The forearm of a palletizing robot leaves its elbow joint at a right angle. Design the piece that turns the corner.

Datum: crossing of forearm axis (z) and elbow axis (y).
- Elbow output: a spigot of 98 mm, 12 long, enters from y = 68.2. Eighteen radial M3 threads lie 6.5 mm inside that face. Key pin 4 mm, toward -z, midway between two threads.
- Forearm: a spigot of 76 mm, 13 long, enters from z = 84. Fourteen radial M4 threads lie 7 mm inside. Key pin 4 mm, toward +x, midway between two threads.
- Round the elbow's collar, 108 mm across, go a bright ring 3.5 mm wide and a rubber band of 10 mm; round the forearm's, 83 mm across, a rubber band of 14 mm. They cover screws and key pins.
- A cable harness of 6 mm passes from one to the other and must be threaded by hand.
- The elbow's housing, 116 mm across, begins at y = 68.7. The upper arm passes at y = 75 when the arm folds.
- Moment about the elbow axis: 157 N m peak, 255 in an emergency stop.
- People work beside it: no edges, no pinching corners. Splashes, knocks.
- 300 a year.

It is a hollow corner with two precise mouths. Milling it from solid would waste most of the block, and a welded elbow would need straightening. A sand casting in A356 on one core gives the shape, and only the two collars are milled and drilled.

The body is a ball of 108 mm with a 4.5 mm wall. The ball has no edges, and its inside is one open room in which a hand-fed harness turns freely. A short wide neck leads to the elbow and a longer slim one to the forearm. Both blend into the ball without a sharp step. Where the two necks meet, their plain surfaces would leave a nearly square corner, of 98° outside and 106° of metal inside: outside it would invite a crack in the casting, and inside it could chafe the harness. So pattern and core box round this corner, by 6 mm outside and 3 mm inside.

Each collar is a plain bore with a floor, a notch for its key pin and countersunk holes, so all screws are reached from outside. The slim collar is the weakest place, with 3.5 mm of wall and fourteen holes. At 255 N m it sees about 25 MPa, well within cast aluminium. The wide collar's face at y = 68.2 leaves 0.5 mm to the elbow's housing, too little for a finger to enter. The slim neck passes the upper arm at about 30 mm, and a finger needs 25. But a hand needs 100, so it can be caught there when the arm folds, and this piece can't widen the gap so far. The controller must therefore fold the elbow slowly near people, and stop and back off at a touch, which must be measured on the first arm; a label at the elbow must warn of the gap.

The part in FreeCAD (millimetres):

```python
"""Elbow bend."""

import FreeCAD as App
import Part
from FreeCAD import Vector
from math import cos, radians, sin

UPPER_ARM_OFFSET = 181
FOREARM_OFFSET = 50.3
EDGE = 0.5  # lead-in
JOINT_GAP = 0.5
CLEAR = {2.5: 2.9, 3: 3.4, 4: 4.5, 5: 5.5, 6: 6.6, 8: 9, 10: 11}
KEY_D = 4

ORIGIN = Vector(0, 0, 0)
X, Y, Z = Vector(1, 0, 0), Vector(0, 1, 0), Vector(0, 0, 1)


class Size:
    """One of the joint modules. Its axis is z, with the output at -z and the cap at +z; its neck points to +x at z = 0."""

    def __init__(self, mouth, neck_radius, ring, band, spigot, spigot_length, screws, coupling_screw, margin):
        self.mouth = mouth  # z of the housing's open end
        self.neck_radius = neck_radius
        self.ring = ring  # widths of the bright ring and of the band beside it
        self.band = band
        self.spigot = spigot  # radius and length of what enters the collar
        self.spigot_length = spigot_length
        self.screws = screws  # in a coupling: number, thread and length, and distance from the collar's end
        self.coupling_screw = coupling_screw
        self.margin = margin
        self.collar = ring + band
        self.collar_radius = neck_radius - 1.5
        self.chamber = spigot - 2.5


MEDIUM = Size(
    mouth=-62, neck_radius=55.5, ring=3.5, band=10,
    spigot=49, spigot_length=12, screws=18, coupling_screw=(3, 12), margin=6.5)
ROOT = Size(
    mouth=-46, neck_radius=43, ring=0, band=14,
    spigot=38, spigot_length=13, screws=14, coupling_screw=(4, 10), margin=7)
BEND_RADIUS, BEND_WALL, BEND_NECK = 54, 4.5, 70
BEND_CORNER = (6, 3)  # radius where the two necks meet, outside and inside
BEND_END = UPPER_ARM_OFFSET - FOREARM_OFFSET + MEDIUM.mouth - JOINT_GAP
FOREARM_FROM = BEND_NECK + ROOT.collar


def polar(r, angle):
    return r * cos(radians(angle)), r * sin(radians(angle))


DOWN = Vector(0, 0, -1)


def section(points):
    """A flat face from its corners."""
    return Part.Face(Part.makePolygon(points + points[:1]))


def bezier(*poles):
    curve = Part.BezierCurve()
    curve.setPoles(list(poles))
    return curve.toShape()


def coupling_angles(s):
    return [(k + 0.5) * 360 / s.screws for k in range(s.screws)]


def collar_holes(s):
    """The countersunk screw holes, which point at the z axis."""
    m = s.coupling_screw[0]
    r = CLEAR[m] / 2
    sink = round(2.24 * m, 2)
    depth = s.collar_radius - s.spigot + 0.5
    points = [(0, -0.2), (sink / 2 + 0.2, -0.2), (r, sink / 2 - r), (r, depth), (0, depth)]
    profile = section([Vector(s.collar_radius - d, 0, q - s.margin) for q, d in points])
    hole = profile.revolve(Vector(0, 0, -s.margin), X, 360)
    return [hole.rotated(ORIGIN, Z, a) for a in coupling_angles(s)]


def collar_profile(s):
    return [(s.chamber, -s.collar), (s.collar_radius, -s.collar), (s.collar_radius, 0), (s.spigot + EDGE, 0), (s.spigot, -EDGE), (s.spigot, -s.spigot_length), (s.chamber, -s.spigot_length)]


def key_notch(s):
    width = KEY_D + 0.1
    return Part.makeBox(10, width, s.band, Vector(s.spigot - 1, -width / 2, -s.margin - KEY_D / 2 - 0.3))


def collar(s):
    ring = section([Vector(r, 0, z) for r, z in collar_profile(s)]).revolve(ORIGIN, Z, 360)
    return ring.cut([key_notch(s)] + collar_holes(s))


BEND_PLACES = (
    App.Placement(Vector(0, BEND_END, 0), App.Rotation(DOWN, Vector(-1, 0, 0), Y, "ZXY")),
    App.Placement(Vector(0, 0, FOREARM_FROM), App.Rotation()),
)


def bend_body(inside=False):
    """A ball with a short wide neck toward the elbow and a long slim one toward the forearm."""
    r = BEND_RADIUS - BEND_WALL * inside
    wide, slim = (MEDIUM.chamber, ROOT.chamber) if inside else (MEDIUM.neck_radius, ROOT.neck_radius + 0.5)

    # this keeps the seam out of the corner between the necks
    x, z = polar(r, -45)
    bottom, side = Vector(0, 0, -r), Vector(r, 0, 0)
    rim, top = Vector(slim, 0, BEND_NECK), Vector(0, 0, BEND_NECK)
    profile = Part.Wire([
        Part.Arc(bottom, Vector(x, 0, z), side).toShape(),
        bezier(side, Vector(r, 0, 0.3 * BEND_NECK), Vector(slim + 1.5, 0, 0.7 * BEND_NECK), rim),
        Part.makeLine(rim, top),
        Part.makeLine(top, bottom),
    ])
    ball = Part.Face(profile).revolve(ORIGIN, Z, 360)

    length = BEND_END - MEDIUM.collar
    start, rim, end = Vector(0, 0, 3 - r), Vector(0, length, -wide), Vector(0, length, 0)
    profile = Part.Wire([
        bezier(start, Vector(0, length / 2, -(wide + 2 * inside)), rim),
        Part.makeLine(rim, end),
        Part.makeLine(end, ORIGIN),
        Part.makeLine(ORIGIN, start),
    ])
    neck = Part.Face(profile).revolve(ORIGIN, Y, 360)

    body = ball.fuse(neck).removeSplitter()
    corner = Part.Vertex(0, slim, wide)
    edge = min(body.Edges, key=lambda e: e.distToShape(corner)[0])
    return body.makeFillet(BEND_CORNER[inside], [edge])


bend = bend_body().cut(bend_body(inside=True))
collars = [collar(s).transformed(place.toMatrix()) for s, place in zip((MEDIUM, ROOT), BEND_PLACES)]

result = bend.fuse(collars).removeSplitter()
Part.show(result)
```
